This insulating end of a solar fuse holder takes a mating plug, holds a contact and guides the fuse. Distances in mm run from its shoulder on the barrel; minus is inside the barrel.

- Barrel: bore 17.6, narrowing from -15.2 to 16.9 at -16; free to -25.5. Windows above and below, 9 wide, -4.5 to -7.5. Side keyways 2.2 wide, 18.7 across, to -9.3. O-ring 14.5 x 1.2.
- Contact, from the front: shank 4.0, flange 5.6 from 14.8 to 16.3.
- Its grip, at -4.5: four diagonal fingers 2.6 wide, 12.6 across, to -13.5. Fuse cap 10.3.
- Plug face at 39.5, bodies 18.8: mouth 9.7 x 5, bore 8.1 x 23. Nose 8.0; ring cord 1.5 on root 7.2. Side arms 5 wide, 17.5 across, hooked 7.5 behind the face.

Pull 50 N; 1000 V; 90 °C outdoors; 300,000 yearly.

Hooks, seals and bores in one insulating piece point to injection moulding, in flame-retardant polycarbonate. Pockets sunk to a 1.6 mm web keep the body from being a solid lump.

Two tongues rooted at -13 carry heads that stand 0.7 mm into the windows. A pull bends them outward, so it locks them. The keys are 2 mm wide, and the O-ring's groove lies at -17.2, inboard of the windows.

The contact's flange sits on a ledge at 14.8. Four ribs end at -4.3, which leaves its grip 0.2 mm of play. Slots 12.9 mm across hide the fingers, and a funnel leads the fuse into a 10.6 mm chamber.

At the front, draft would open the bore to 8.4 mm and let the nose lie 0.2 mm off centre. The ring would keep 4% squeeze. Six straight lands at 8.1 mm keep 14%.

Side passages bend the plug's arms inward. Notches starting 7.2 mm behind the face catch their hooks and let fingers pinch them free.

The part in CadQuery (millimetres):

```python
"""Receptacle housing."""

import math
import cadquery as cq

DRAFT = 0.5
SLOPE = math.tan(math.radians(DRAFT))
EDGE = 0.3  # rounded edges and lead-ins
ROOT_R = 0.4  # at the roots of the tongues, and in the seal groove
BARREL_D, BARREL_L = 20.5, 51
BARREL_BORE = 17.6  # at the mouths
SEAL_D, LEAD_AT, LEAD_L = 16.9, 15.2, 0.8  # the bore narrows only after the O-ring has passed the windows
WINDOW_AT = 4.5
WINDOW_L = 3
KEY_D, KEY_W, KEY_L = 18.5, 2, 9  # out of line, the keys butt on the barrel's rim
BODY_D, BODY_H, BODY_L = 18.8, 10.5, 12
COLLAR_L = 1.5
WAIST_D, WAIST_FROM, WAIST_TO = 14.5, 6.5, 10
SLEEVE_D = 12
POCKET_OUT, POCKET_R = 7.3, 0.4
SHORT_POCKET = [(2.4, POCKET_OUT), (6.2, 5.4), (10.8, 5.4), (10.8, POCKET_OUT)]
WEB = 1.6  # floor between upper and lower pockets
SPIGOT_PLAY = 0.2
SPIGOT_D, SPIGOT_L = BARREL_BORE - SPIGOT_PLAY, 24.5  # its skirt gives 14 of creepage from fuse cap to seal
SPIGOT_W = 14  # across the flats that thin its wall beside the tongues
SEAL_AT = 17.2
SEAL_ROOT = 15
GROOVE_W = 2
CHAMBER_AT, CHAMBER_D = 4.3, 10.6  # its bore guides the fuse cap
SLOT_D, SLOT_W = 12.9, 3.2  # four slots in that bore hide the ends of the grip's fingers
FUNNEL_D, FUNNEL_L = 15.4, 4.5  # leads the fuse into the chamber
CORE_TIP_D, RIB_T = 8.4, 1.2  # ribbed core-out
BULKHEAD_AT = 10.5  # the core-out ends here
TONGUE_ROOT, TONGUE_W, TONGUE_T, TONGUE_GAP = 13, 7, 1.25, 1
TONGUE_Z = SPIGOT_D / 2 - SLOPE * TONGUE_ROOT - TONGUE_T  # its back is flush with the spigot
CATCH_W, CATCH_H, CATCH_LAND, CATCH_PLAY = 8.4, 0.7, 0.5, 0.25  # the head in each window
GRIP_TURN = 45  # ribs, slots and grip fingers lie on the diagonals
RECEPTACLE_L = 39.5
MOUTH_D = 9.7
MOUTH_LEAD_D, MOUTH_LEAD_L = 10.8, 1  # opens wider than the mate's O-ring
MOUTH_L, BORE_D, BORE_L = 5, 8.1, 23
GUIDES, GUIDE_ARC = 6, 8  # straight lands in the drafted bore centre the mate's nose and its O-ring
THROAT_L = 1  # a cone leads the mate's nose from mouth to bore
PASSAGE_IN, PASSAGE_OUT, PASSAGE_H, PASSAGE_R = 5.8, 8.1, 8, 8.5
PASSAGE_LEAD_R, PASSAGE_LEAD_L = 8.9, 2  # gathers the tips of the mate's arms
NOTCH_FROM, NOTCH_TO, NOTCH_BEVEL = 7.2, 12.8, 2.2  # from the mouth
LONG_POCKET = [(12.6, POCKET_OUT), (12.6, 4.5), (25, 4.5), (25, POCKET_OUT)]
END_PLAY = 0.2  # the rivet clamps metal only
GRIP_AT = CHAMBER_AT + END_PLAY  # inside the barrel's end
SHANK_D = 4
FLANGE_D = 5.6
FLANGE_L = 1.5
CONTACT_PLAY = 0.15
PIN_SEAT = GRIP_AT + RECEPTACLE_L - BORE_L - END_PLAY - FLANGE_L


def turned(rows, angle=360):
    """A round feature about the X axis, from rows of (x, diameter)."""
    points = [(rows[0][0], 0), *[(x, d / 2) for x, d in rows], (rows[-1][0], 0)]
    return cq.Workplane("XY").polyline(points).close().revolve(angle, (0, 0, 0), (1, 0, 0))


def drafted(d, depth):
    """A diameter after this depth of draft."""
    return d - 2 * SLOPE * depth


def groove(at, root):
    """The room of an O-ring, with rounded corners."""
    section = cq.Sketch().rect(GROOVE_W, GROOVE_W).vertices().fillet(ROOT_R)
    section = section.moved(cq.Location(cq.Vector(at, (root + GROOVE_W) / 2, 0)))
    return cq.Workplane("XY").placeSketch(section).revolve(360, (0, 0, 0), (1, 0, 0))


def pockets(points):
    """Four like pockets, sunk into both flats of a housing."""
    section = cq.Sketch().polygon([*points, points[0]]).vertices().fillet(POCKET_R)
    return (
        cq.Workplane("XY", origin=(0, 0, -BODY_H / 2))
        .placeSketch(section)
        .extrude((BODY_H - WEB) / 2, taper=2 * DRAFT)
        .mirror("XZ", union=True)
        .mirror("XY", union=True)  # the upper pair
    )


def catch():
    """A sprung tongue whose ramped head stands in a window of the barrel."""
    back, front = -WINDOW_AT - CATCH_PLAY, -WINDOW_AT - WINDOW_L + CATCH_PLAY
    crown = drafted(BARREL_BORE, WINDOW_AT)

    def above(width):
        """The space over the tongue's underside."""
        return cq.Workplane("XY", origin=(0, 0, TONGUE_Z)).box(
            BARREL_L, width, BARREL_D, centered=(True, True, False))

    head = (
        turned([(front, crown - 2 * CATCH_H - SPIGOT_PLAY), (back - CATCH_LAND, crown), (back, crown)])
        .translate((0, 0, CATCH_H))
        .intersect(above(CATCH_W))
    )
    tongue = (
        cq.Workplane("YZ", origin=(-TONGUE_ROOT, 0, 0))
        .circle(TONGUE_Z + TONGUE_T)
        .extrude(TONGUE_ROOT + front)
        .intersect(above(TONGUE_W))
    )
    return tongue.union(head)


def housing(length):
    """The outside: flatted body, waist, spigot, seal groove, catches and keys."""
    lead, land = LEAD_AT - EDGE, SEAL_D - SPIGOT_PLAY
    body = turned([(-SPIGOT_L, drafted(land, SPIGOT_L - lead - LEAD_L)), (-lead - LEAD_L, land),
                   (-lead, drafted(SPIGOT_D, lead)), (0, SPIGOT_D), (0, BODY_D), (length, BODY_D)])
    body = body.faces("<X").edges().fillet(EDGE)
    body = body.cut(groove(-SEAL_AT, SEAL_ROOT))
    flats = (
        cq.Workplane("YZ", origin=(COLLAR_L, 0, 0))
        .pushPoints([(0, BODY_H), (0, -BODY_H)])
        .rect(BARREL_D, BODY_H)
        .extrude(length)
    )
    body = body.cut(flats)
    body = body.union(turned([(COLLAR_L, BODY_D), (WAIST_FROM, WAIST_D), (WAIST_TO, WAIST_D), (BODY_L, SLEEVE_D)]))
    body = body.cut(pockets(SHORT_POCKET))
    # A neck with four flats; the tongues swing over the upper and the lower, which are their stops
    floor, side = TONGUE_Z - TONGUE_GAP, SPIGOT_W / 2
    roof = [(side, floor - side * SLOPE), (0, floor), (-side, floor - side * SLOPE)]
    around_neck = (
        cq.Workplane("YZ", origin=(-TONGUE_ROOT, 0, 0))
        .rect(BODY_D, BODY_D)
        .polyline([*roof, *[(-y, -z) for y, z in roof]])
        .close()
        .extrude(TONGUE_ROOT - WINDOW_AT + TONGUE_GAP)
    )
    body = body.cut(around_neck)
    body = body.union(catch()).union(catch().mirror("XY"))
    body = body.edges(
        cq.selectors.NearestToPointSelector((-TONGUE_ROOT, 0, TONGUE_Z))
        + cq.selectors.NearestToPointSelector((-TONGUE_ROOT, 0, -TONGUE_Z))
    ).fillet(ROOT_R)
    keys = (
        cq.Workplane("YZ")
        .circle(KEY_D / 2)
        .extrude(-KEY_L)
        .intersect(cq.Workplane("XY").box(BARREL_L, BARREL_D, KEY_W))
    )
    return body.union(keys)


def rear_hollow():
    """Funnel, fuse chamber and finger slots; then the core-out, whose four ribs stop the grip and steady the shank."""
    length, depth, hole = SPIGOT_L - CHAMBER_AT, CHAMBER_AT + BULKHEAD_AT, SHANK_D + CONTACT_PLAY
    grown = 2 * SLOPE * length
    hollow = turned([(-SPIGOT_L, FUNNEL_D), (FUNNEL_L - SPIGOT_L, drafted(CHAMBER_D, FUNNEL_L - length)),
                     (2 * COLLAR_L, drafted(CHAMBER_D, CHAMBER_AT + 2 * COLLAR_L)), (WAIST_FROM, CORE_TIP_D),
                     (BULKHEAD_AT, drafted(CORE_TIP_D, BULKHEAD_AT - WAIST_FROM))])
    limit = turned([(-SPIGOT_L, SLOT_D + grown), (-CHAMBER_AT, SLOT_D)]).intersect(
        cq.Workplane("YZ", origin=(-SPIGOT_L, 0, 0))
        .rect(SPIGOT_D, CHAMBER_D + grown)  # keeps the wall under the tongues
        .extrude(length, taper=DRAFT)
    )
    for turn in (GRIP_TURN, -GRIP_TURN):
        rib = (
            cq.Workplane("YZ", origin=(-CHAMBER_AT, 0, 0))
            .rect(SLOT_D, RIB_T)
            .extrude(depth, taper=-DRAFT)
            .rotate((0, 0, 0), (1, 0, 0), turn)
        )
        slot = (
            cq.Workplane("YZ", origin=(-SPIGOT_L, 0, 0))
            .rect(SPIGOT_D, SLOT_W + grown)
            .extrude(length, taper=DRAFT)
            .rotate((0, 0, 0), (1, 0, 0), turn)
            .intersect(limit)
        )
        hollow = hollow.cut(rib).union(slot)
    return hollow.union(turned([(-CHAMBER_AT, drafted(hole, -depth)), (BULKHEAD_AT, hole)]))


def seat_rows(seat, end):
    """The hole for a contact's shank, the ledge on which its flange sits, and the flange's room up to end."""
    ledge, hole, room = seat - GRIP_AT, SHANK_D + CONTACT_PLAY, FLANGE_D + CONTACT_PLAY
    return [(BULKHEAD_AT, hole), (ledge, drafted(hole, BULKHEAD_AT - ledge)), (ledge, room), (end, drafted(room, ledge - end))]


def receptacle_hollow():
    """The two latch passages and their lead-ins; the pin's seat, bore, throat and mouth; the draft between the guides."""
    floor, throat = RECEPTACLE_L - BORE_L, RECEPTACLE_L - MOUTH_L - THROAT_L / 2
    middle = (BODY_D / 2 + PASSAGE_IN) / 2
    passages = (
        cq.Workplane("ZY", origin=(RECEPTACLE_L, 0, 0))
        .pushPoints([(0, middle), (0, -middle)])
        .rect(PASSAGE_H, BODY_D / 2 - PASSAGE_IN)
        .extrude(NOTCH_FROM + EDGE, taper=DRAFT)
    )
    # their outer walls
    walls = (
        cq.Workplane("ZY", origin=(RECEPTACLE_L, 0, 0))
        .rect(BODY_H, 2 * PASSAGE_OUT)
        .extrude(NOTCH_TO, taper=DRAFT)
        .intersect(turned([(RECEPTACLE_L - NOTCH_TO, drafted(2 * PASSAGE_R, NOTCH_TO)), (RECEPTACLE_L, 2 * PASSAGE_R)]))
        .union(turned([(RECEPTACLE_L - PASSAGE_LEAD_L, 2 * PASSAGE_OUT - EDGE), (RECEPTACLE_L, 2 * PASSAGE_LEAD_R)]))
    )
    bore = turned([*seat_rows(PIN_SEAT, floor), (floor, BORE_D), (throat, BORE_D),
                   (throat + THROAT_L, drafted(MOUTH_D, MOUTH_L - MOUTH_LEAD_L)),
                   (RECEPTACLE_L - MOUTH_LEAD_L, MOUTH_D), (RECEPTACLE_L, MOUTH_LEAD_D)])
    hollow = bore.union(passages.intersect(walls))
    relief = turned([(floor, BORE_D), (RECEPTACLE_L, drafted(BORE_D, -BORE_L))], 360 / GUIDES - GUIDE_ARC)
    for guide in range(GUIDES):
        hollow = hollow.union(relief.rotate((0, 0, 0), (1, 0, 0), guide * 360 / GUIDES + GUIDE_ARC / 2))
    return hollow


front, back, side = RECEPTACLE_L - NOTCH_FROM, RECEPTACLE_L - NOTCH_TO, BODY_D / 2 + EDGE


def notch_outline(grown):
    """A notch's section, its walls moved outwards by this much."""
    bevel = NOTCH_BEVEL + math.sqrt(2) * grown
    return [(front + grown, PASSAGE_IN - grown), (front + grown, side), (back - bevel, side),
            (back - grown, side - bevel + grown), (back - grown, PASSAGE_IN - grown)]


# Notches in which the mate's barbs catch and can be pinched
notches = (
    cq.Workplane("XY")
    .polyline(notch_outline(0))
    .close()
    .workplane(offset=SLEEVE_D / 2)
    .polyline(notch_outline(SLOPE * SLEEVE_D / 2))
    .close()
    .loft(ruled=True)
    .mirror("XY", union=True)
    .mirror("XZ", union=True)
)

receptacle = (
    housing(RECEPTACLE_L)
    .cut(pockets(LONG_POCKET))
    .union(turned([(BODY_L, SLEEVE_D), (RECEPTACLE_L, SLEEVE_D)]))
    .cut(notches)
    .cut(rear_hollow())
    .cut(receptacle_hollow())
)

result = receptacle
```
